- Seals the air joint between a slot in a robot's floor and the port under its removable dust box.
- Slot and port both measure 70 x 5.5 mm where they face each other, centred on one axis.
- With the box in place, the two flat faces are 1.4 mm apart.
- Two ribs on the floor stand 78 mm apart, centred on the slot's length.
- The box is held down only by a magnetic lid of 4.3 N, which also has to hold lid and box upside down. The seal may push with 2 N at most.
- Suction up to 600 Pa; dust, and the box lifted out after most runs.
- 200,000 a year.

The limit is not the suction but the push on the lid. Solid rubber squeezed over the same face would easily exceed 2 N, so I use soft polyurethane foam, which gives 4 kPa at 30 % squeeze.

A sheet 2 mm thick in a 1.4 mm gap is squeezed by 0.6 mm, which is that 30 %. The ring is 3 mm wide round a 70 x 5.5 mm opening, an area of about 470 mm². It pushes with 470 x 0.004 = 1.9 N. A wider ring would break the limit.

Outside it measures 76 x 11.5 mm, so it lies between the ribs with 1 mm at each end. It is die-cut from self-adhesive sheet and stuck to the floor, where it stays when the box is lifted out.

CAD program (FreeCAD, mm):

```python
"""Intake gasket."""

import FreeCAD as App
import Part
from FreeCAD import Vector

INTAKE_SIZE = (70, 5.5, 2.5)
FOAM = 2
FOAM_WEB = 3


def rounded(size, grow=0):
    """Rectangle (width, depth, corner radius), grown all round."""
    radius = max(size[2] + grow, 0.3)
    x = size[0] / 2 + grow - radius
    y = size[1] / 2 + grow - radius
    corners = [(x, y, 0), (-x, y, 90), (-x, -y, 180), (x, -y, 270)]
    arcs = [
        Part.makeCircle(radius, Vector(cx, cy, 0), Vector(0, 0, 1), angle, angle + 90)
        for cx, cy, angle in corners
    ]
    edges = []
    for i, arc in enumerate(arcs):
        following = arcs[(i + 1) % 4]
        edges.append(arc)
        edges.append(Part.makeLine(arc.Vertexes[-1].Point, following.Vertexes[0].Point))
    return Part.Face(Part.Wire(edges))


opening = INTAKE_SIZE

outer = rounded(opening, grow=FOAM_WEB).extrude(Vector(0, 0, FOAM))
inner = rounded(opening).extrude(Vector(0, 0, FOAM))
ring = outer.cut(inner)

result = ring
Part.show(result)
```
